- Insulating box behind the face of a circuit breaker's electronic trip unit. It keeps hands and arc gas away from a board at 220 V DC.
- Datum: centre of its open front rim. x to the right, y to the rear, z up.
- A flat face plate closes the rim over 148 x 36. Its two screws, 2.9 tapping, come through at (−67, 7) and (67, 12) and reach 6.5 behind the rim.
- The board, 122 x 28, hangs on that plate with its front at y 9. Plugs and cables need the space behind it.
- Five cables come down from the breaker's case at x 0, y 39, through a round rubber seal of 20.
- The case's underside is at z 19. Below and behind there is free room.
- Indoors, up to 40 °C.
- We need 500 a year.

- **Material:** melamine, compression moulded. It insulates, resists tracking and does not melt, which suits a box beside an arc chamber.
- **Outline:** 148 x 36 at the rim, matching the face, so the top stays 1 mm under the case.
- **Depth 56:** the cable hole spans y 29 to 49. The rear wall's inner face at 53.5 leaves 4.5 behind it.
- **Walls:** about 2.5, with 1° of draft so that the cavity draws off rearward and the core forward.
- **Cable hole:** 20 in diameter in the top wall. It lies across the tool's opening direction, so it is drilled afterwards; this saves a side core.
- **Screw bosses:** they run back along the end walls to the cut corners, and so draw with the core. They stay about 2.5 clear of the board's ends. The pilot holes are 2.3 and 8 deep, for screws that reach 6.5. The right boss is 9 high and runs up into the top wall. At 8, like the left one, it would stop 0.07 short of that wall at the rim, and the slit between them, about 2 deep, would be too thin for any core to form.
- The two upright rear edges are cut off by 18, with the wall carried round inside.

CAD program (CadQuery, mm):

```python
"""Trip unit housing."""

import math
import cadquery as cq

SIDES = (-1, 1)
DRAFT = 0.6
UNIT_LEAD_AT = (0, 132)
UNIT_LEAD_D = 20
UNIT_W = 148
UNIT_Y = 93
UNIT_H = 36
UNIT_DEEP = 56
UNIT_SCREWS = [(-67, 7), (67, 12)]
BOSS_RISE = (0, 1)  # carries the right boss up into the top wall, so that no slit is left at the rim


def rounded(w, h, r):
    return cq.Sketch().rect(w, h).vertices().fillet(r)


def corners(inset, leg, height):
    x, y = UNIT_W / 2 - inset, UNIT_DEEP - inset
    profile = cq.Workplane("XY")
    for s in SIDES:
        profile = profile.polyline([(s * x, y - leg), (s * x, y), (s * (x - leg), y)]).close()
    return profile.extrude(height / 2, both=True)


shell = cq.Workplane("ZX").placeSketch(rounded(UNIT_H, UNIT_W, 2)).extrude(UNIT_DEEP, taper=1)
cavity = (
    cq.Workplane("ZX")
    .placeSketch(rounded(UNIT_H - 5, UNIT_W - 5, 1.5))
    .extrude(UNIT_DEEP - 2.5, taper=1)
)

bosses = (
    cq.Workplane("XZ", origin=(0, UNIT_DEEP - 2, 0))
    .placeSketch(*[
        rounded(9.6, 8 + rise, 2).moved(cq.Location((x + math.copysign(0.8, x), z + rise / 2, 0)))
        for (x, z), rise in zip(UNIT_SCREWS, BOSS_RISE)
    ])
    .extrude(UNIT_DEEP - 2, taper=DRAFT)
)

screw_holes = cq.Workplane("XZ").pushPoints(UNIT_SCREWS).circle(2.3 / 2).extrude(-8)
lead_hole = (
    cq.Workplane("XY")
    .center(UNIT_LEAD_AT[0], UNIT_LEAD_AT[1] - UNIT_Y)
    .circle(UNIT_LEAD_D / 2)
    .extrude(UNIT_H)
)

housing = (
    shell.cut(cavity)
    .union(bosses)
    .union(corners(2, 17.5, UNIT_H - 4))
    .cut(corners(0, 18, 2 * UNIT_H))
    .cut(screw_holes)
    .cut(lead_hole)
)

result = housing
```
